In a servo motor's stator, each of twelve steel teeth carries a coil that is wound beforehand. This part insulates the tooth's rear end. Sizes run outward from the motor's axis (x) and rearward from the tooth's end (z).

- Tooth: 5.4 mm wide, free from x = 19.2 to 32.8; its tip at x = 34 sits in a yoke notch 5.5 mm wide with its floor at x = 34.05.
- The yoke slides on from the front and must stop level with the tooth's end.
- Coil: 0.9 mm wire, built up 4 mm over this part, between x = 19.55 and 32.4. Film 0.2 mm thick covers the tooth's sides.
- A ring-shaped circuit board, out to x = 35, rests at z = 6.9.
- Insulation class B, flame-retardant; potted in epoxy afterwards.
- 360,000 a year.

Three jobs meet here: turning the wire, stopping the yoke and carrying the board. One injection moulding in flame-retardant PBT-GF30 does all three.

A saddle 5.5 mm wide and 2.5 mm high covers the tooth's end. Its upper edges are rounded to 1.1 mm, so the 0.9 mm wire bends round a curve and not a corner. The coil on it ends at z = 6.5, which leaves 0.4 mm under the board.

At the outer end a post rises to 6.9 mm and carries the board. It runs from x = 32.6 to 35, just outside the coil. Its foot reaches 0.95 mm past the notch's floor, and there the yoke stops.

The face toward the tooth is flat and forms the parting line. Everything above it tapers by 0.6°, so the cap leaves a plain two-part mould without slides.

CAD program (FreeCAD, mm):

```python
"""Rear coil cap."""

import math

import FreeCAD as App
import Part
from FreeCAD import Vector

STACK_Z = 29
STACK_L = 62
TOOTH_W = 5.4
SHOE_R = 19.2
YOKE_R = 32.8
TOOTH_PLAY = 0.05
COIL_BUILD = 4
COIL_PLAY = 0.1
CAP_H = 2.5
CAP_R = 1.1
CAP_POST_T = 2.4
CAP_W, LINER_R = TOOTH_W + 2 * TOOTH_PLAY, (SHOE_R + TOOTH_PLAY, YOKE_R - COIL_PLAY)
RING_Z = STACK_Z + STACK_L + CAP_H + COIL_BUILD + 0.4


def drafted_block(x0, x1, height, taper=0.6):
    """A block of the cap's width on z = 0, its four sides leaning in by the taper."""
    d = height * math.tan(math.radians(taper))
    w = CAP_W / 2
    # makeWedge narrows along y, so the block is stood up afterwards
    block = Part.makeWedge(x0, 0, -w, -w + d, x0 + d, x1, height, w, w - d, x1 - d)
    return block.rotated(Vector(0, 0, 0), Vector(1, 0, 0), 90)


def coil_saddle(height):
    """The rounded block that carries the end turns; z = 0 is its face toward the tooth's end."""
    block = drafted_block(LINER_R[0], LINER_R[1], height)
    # the two long edges of the top
    edges = [e for e in block.Edges if e.CenterOfMass.z > height - 0.01 and e.Length > CAP_W]
    return block.makeFillet(CAP_R, edges)


def make_rear_cap():
    """Its post stops the yoke level with the teeth, and carries the ring board."""
    post_x = LINER_R[1] - COIL_PLAY
    post = drafted_block(post_x, post_x + CAP_POST_T, RING_Z - STACK_Z - STACK_L)
    return coil_saddle(CAP_H).fuse(post).removeSplitter()


result = make_rear_cap()
Part.show(result)
```
